- Side wall of a round, 260 g robot floor cleaner that bumps into furniture at 0.2 m/s. 200,000 a year.
- Datum: body centre, on the seam with the lower shell. Front is +y, heights go up.
- Lower shell: 80 mm outside radius at the seam. Fourteen ribs inside it stand 3 mm above the seam at 78.1 mm radius, to centre this part.
- The shell has a flared notch each side, 7.5° ahead of the x axis, 4.7 mm wide at 74.4 mm radius and opening 17° a side. Continue it upward.
- Top shell: a flange of 74 mm radius, underside at 33 mm, must be carried. Two 1.4 x 5 mm screws come down through it at (0, ±72.3).
- Charging plug: enters from -x at y = 21, height 19.6, and needs 8.5 mm. A lamp at (-69.5, 25.3), height 16.8, must show through the wall at y = 27.3.
- Fan air, 1.1 l/s, arrives at the rear between baffles 34 mm apart.
- Stay below the deck, at 38 mm.

The part is a thin ring with openings on two sides, so I mould it in ABS with two slides: one for the exhaust, one for the plug and lamp holes.

The wall is 1.6 mm thick and leans in from 80 to 79.1 mm radius, which lets it draw. At the seam its inside radius is 78.4 mm, so it slips over the centring ribs with a little play.

A shelf reaches in to 72.8 mm radius at 33 mm height. The flange overlaps it by 1.2 mm all round, and two small lugs below it take the screws.

Seven slots, 2.8 mm wide at 5.2 mm pitch, span the 34 mm between the baffles. They are open over about 18 mm of height, so 7 × 2.8 × 18 = 353 mm², and the air leaves at about 3 m/s. Their upper part lies in a recess 39 mm wide that has its own wall behind it. The side notches are walled in the same way, so the ring stays closed there.

CAD program (build123d, mm):

```python
"""Rim. Heights here count from the floor: the brief's datum, the seam, is at z = 12."""

import math
from build123d import *

WALL = 1.5
DRAFT = 1.0  # degrees, on walls
RIB_DRAFT = 0.6  # degrees, on ribs, posts and bores
SEAM = 12
SHOULDER = 46.5
RIM_TOP = 49
LEDGE = 46.5
DECK = 50
SHELF = LEDGE - WALL
BODY_R = 80
SHOULDER_R = 79.1
LAND_R = 75
RIM_IN_R = 74.3
FLANGE_R = 74
DECK_R = 70.5
SHELF_R = 72.8
NOTCH_ANGLE, NOTCH_BACK, NOTCH_FLARE = 7.5, 5.2, 17
NOTCH_TURNS = (NOTCH_ANGLE, 180 - NOTCH_ANGLE)
VENT_W, VENT_R, VENT_FOOT, VENT_SLIT = 39, 77, 33, 1.1
VENT_SLOTS, VENT_PITCH, VENT_SLOT_W, VENT_SLOT_Z = 7, 5.2, 2.8, (25, 47)
VENT_OPEN_TOP, VENT_GROOVE = 43, 0.8  # where the slots end inside, under the rim's shelf
TRIM_D = 1.4
TRIM_L = 5
TRIM_SCREWS = [(0, 72.3), (0, -72.3)]
BOARD_Z, BOARD_T = 26.4, 1.6
BOARD_TOP = BOARD_Z + BOARD_T
SOCKET_AT = (-62.4, 21)
SOCKET_AXIS = 3.6
SOCKET_PORT_D = 8.5
LAMP_HOLE_Y = 27.3
LAMP_HOLE_D = 2


def lean(height, angle=RIB_DRAFT):
    """How far a drafted face moves over that height."""
    return abs(height) * math.tan(math.radians(angle))


def along_x(x, y, z, way=1):
    """A place whose z axis points along x."""
    return Location((x, y, z), (0, 90 * way, 0))


def drafted(sketch, wide, narrow, angle=DRAFT, mode=Mode.ADD):
    """Extrudes a sketch from the height where it is widest to the height where it is narrowest."""
    solids = []
    for face in sketch.faces():
        face = face if face.normal_at().Z > 0 else -face
        solid = Solid.extrude_taper(face, (0, 0, abs(narrow - wide)), angle) if angle else Solid.extrude(face, (0, 0, abs(narrow - wide)))
        solids.append((solid if narrow > wide else solid.mirror(Plane.XY)).moved(Location((0, 0, wide))))
    if mode != Mode.PRIVATE:
        add(solids, mode=mode)
    return solids[0]


def revolved(*profile, mode=Mode.ADD):
    """Revolves a profile of (radius, height) points about z."""
    solid = Solid.revolve(Face(Wire.make_polygon([(r, 0, z) for r, z in profile])), 360, Axis.Z)
    if mode != Mode.PRIVATE:
        add(solid, mode=mode)
    return solid


def post(d, start, end, angle=0, mode=Mode.ADD):
    """A round post or hole of diameter d at its end, drafted wider toward its start."""
    return revolved((0, start), (d / 2 + lean(end - start, angle), start), (d / 2, end), (0, end), mode=mode)


def oblong(x0, x1, y0, y1, corner=0):
    with BuildSketch() as outline:
        with Locations(((x0 + x1) / 2, (y0 + y1) / 2)):
            Rectangle(abs(x1 - x0), abs(y1 - y0))
        if corner:
            fillet(outline.vertices(), corner)
    return outline.sketch


def notch_outline(grow=0):
    """The flared side notch at shoulder height, on the +x axis."""
    back, mouth = FLANGE_R - grow, BODY_R + 4
    half = NOTCH_BACK / 2 + 0.75 * grow
    wide = half + lean(mouth - back, NOTCH_FLARE)
    with BuildSketch() as outline:
        Polygon((back, -half), (mouth, -wide), (mouth, wide), (back, half), align=None)
    return outline.sketch


def vent_slots():
    """The exhaust slots, tapered toward the inside. They run up to the rim's edge, at the last as grooves."""
    low, high = VENT_SLOT_Z
    with BuildPart() as slots:
        with GridLocations(VENT_PITCH, 0, VENT_SLOTS, 1):
            drafted(oblong(-VENT_SLOT_W / 2 - 0.1, VENT_SLOT_W / 2 + 0.1, low, high, 0.6), BODY_R + 2, VENT_R - 4)
    with BuildPart() as vent:
        add(slots.part.rotate(Axis.X, 90))
        post(2 * (VENT_R - VENT_GROOVE), VENT_OPEN_TOP, DECK, mode=Mode.SUBTRACT)
    return vent.part


def side_ports():
    """The openings for the charging plug and its lamp in the left side."""
    port = post(SOCKET_PORT_D, BODY_R + 2, FLANGE_R - 0.5, DRAFT, Mode.PRIVATE)
    peephole = post(LAMP_HOLE_D, BODY_R + 2, DECK_R + 1, DRAFT, Mode.PRIVATE)
    return [port.moved(along_x(0, SOCKET_AT[1], BOARD_TOP + SOCKET_AXIS, -1)), peephole.moved(along_x(0, LAMP_HOLE_Y, BOARD_TOP + 0.8, -1))]


inside, under = BODY_R - WALL - 0.1, SHELF - WALL
with BuildPart() as notch_wall:
    drafted(notch_outline(WALL), SHELF, SEAM, RIB_DRAFT)
    drafted(notch_outline(WALL - 0.2), SHELF, RIM_TOP, RIB_DRAFT)
    revolved((0, SEAM), (BODY_R - 0.5, SEAM), (SHOULDER_R - 0.5, SHOULDER - 0.3), (LAND_R, RIM_TOP - 0.5), (LAND_R, SHELF - 0.5), (0, SHELF - 0.5), mode=Mode.INTERSECT)
with BuildPart() as vent_wall:
    revolved((BODY_R - 1, VENT_FOOT - 2), (SHOULDER_R - 0.5, SHOULDER - 0.3), (LAND_R, RIM_TOP - 1), (LAND_R, under + 0.5), (VENT_R - WALL - 0.1, under + 0.5), (VENT_R - WALL + 0.1, VENT_FOOT + 2.2))
    drafted(oblong(-VENT_W / 2 - WALL, VENT_W / 2 + WALL, -BODY_R - 2, -DECK_R + 2), RIM_TOP, VENT_FOOT - 3, mode=Mode.INTERSECT)
with BuildPart() as vent_recess:
    revolved((BODY_R, VENT_FOOT - 0.6), (BODY_R, DECK), (VENT_R - 0.1, DECK), (VENT_R + 0.1, VENT_FOOT + 3))
    revolved((FLANGE_R, SHELF), (RIM_IN_R + VENT_SLIT, SHELF), (RIM_IN_R + VENT_SLIT + 0.1, DECK), (FLANGE_R, DECK))
    drafted(oblong(-VENT_W / 2 - 0.1, VENT_W / 2 + 0.1, -BODY_R - 2, -DECK_R + 2), DECK, VENT_FOOT - 1, mode=Mode.INTERSECT)
with BuildPart() as rim:
    revolved((BODY_R, SEAM), (SHOULDER_R, SHOULDER), (LAND_R, RIM_TOP), (RIM_IN_R + 0.15, RIM_TOP), (RIM_IN_R, SHELF), (SHELF_R, SHELF), (SHELF_R, under), (RIM_IN_R + WALL, under), (RIM_IN_R + WALL + 0.1, SHOULDER + 0.1), (SHOULDER_R - WALL - 0.1, SHOULDER - 0.9), (inside, SEAM))
    for turn in NOTCH_TURNS:
        with Locations(Rot(Z=turn)):
            add(notch_wall.part)
            drafted(notch_outline(lean(DECK - SHOULDER)), DECK, SEAM - 1, RIB_DRAFT, Mode.SUBTRACT)
    add(vent_wall.part)
    add(vent_recess.part, mode=Mode.SUBTRACT)
    add(vent_slots(), mode=Mode.SUBTRACT)
    add(side_ports(), mode=Mode.SUBTRACT)
    with Locations(*TRIM_SCREWS):  # lugs for the small screws
        post(3.4, SHELF, SHELF - TRIM_L + 0.4, DRAFT)
        post(0.8 * TRIM_D, SHELF, SHELF - TRIM_L, mode=Mode.SUBTRACT)

result = rim.part
```
